When a 2200 kg dry transformer is lifted by its upper clamps, flat tie plates along the core's limbs carry the lower clamps and the coils. A pin at each end of a plate joins it to a clamp.

Counted outward from the core's surface:

- tie plate, 50 mm wide, with an epoxy coat that insulates it from the core: 0 to 8 mm
- air: 8 to 20 mm
- web of the clamp, a steel channel: 20 to 28 mm

Requirements:

- Six plates share the lift. Allow for only two of them carrying it: 10.8 kN on a pin, along the plate.
- The plate is already on its limb when the clamp is moved up to it sideways. The pin stays fixed in the clamp.
- The clamp is earthed and the core is earthed elsewhere, so the pin must not touch the core.
- Holes in plate and clamp are drilled to suit the pin.
- 720 a year.

The pin is a short cantilever: it is held in the clamp's web and loaded in the plate, with 12 mm of air between them. Bending therefore sets its diameter.

It is 28 mm long and runs from 2 to 30 mm off the core. The first 2 mm keeps it clear of the core, which would otherwise be earthed a second time. It still fills 6 mm of the plate's thickness. At the other end it stands 2 mm out of the web, for a weld all round.

From the middle of its grip in the plate to the web is 15 mm, so the moment is 10.8 kN × 15 mm = 162 N m. At 25 mm diameter that is 162 N m/1.53 cm³ = 106 MPa, under half the yield of S235. A 16 mm pin would see 400 MPa and bend.

A weld on the web's outer side alone would be too weak. The 2 mm that stands out of the web has room for a 2 mm fillet only. With any play in the hole, that fillet would take 10.8 kN × 23 mm = 248 N m, or about 360 MPa, which is above the yield of S235. So each pin also gets a 5 mm fillet all round on the web's core side, where the 12 mm of air has room for it: 162 N m/1.72 cm³ = 94 MPa.

Bright bar already has the diameter and finish, so each pin is one saw cut.

The part in build123d (millimetres):

```python
"""Flitch pin, which joins a tie plate to a clamp. It lies along z; z = 0 is its end next to the core, 2 mm off the core's surface."""

from functools import cache
from build123d import *

PACKETS = ((190, 62), (175, 96), (155, 126), (130, 152), (105, 170), (85, 180))  # plate width, stack
CORE_HALF = PACKETS[-1][1] / 2
CLAMP_DX = 110
CLAMP_T = 8
FLITCH_PIN_D = 25
FLITCH_PIN_X = CORE_HALF + 2
ORIGIN = ((0, 0),)
X, Y, Z = Vector(1, 0, 0), Vector(0, 1, 0), Vector(0, 0, 1)


def prism(axis, span, sketch, mode=Mode.ADD, centres=ORIGIN):
    plane, way = {"X": (Plane.YZ, X), "Y": (Plane.XZ, Y), "Z": (Plane.XY, Z)}[axis]
    start = Pos(way * min(span)) * plane.location
    faces = [face.moved(start * Pos(*at)) for face in sketch.faces() for at in centres]
    extrude(faces, max(span) - min(span), dir=way, mode=mode)


def boss(axis, span, d, centres=ORIGIN, mode=Mode.ADD):
    with BuildSketch() as sketch:
        Circle(d / 2)
    prism(axis, span, sketch.sketch, mode, centres)


@cache
def make_flitch_pin():
    """Welded all round on both sides of the clamp's web: a 5 mm fillet on the core's side, and 2 mm on the outer side."""
    with BuildPart() as part:
        boss("Z", (0, CLAMP_DX + CLAMP_T + 2 - FLITCH_PIN_X), FLITCH_PIN_D)
    return part.part


result = make_flitch_pin()
```
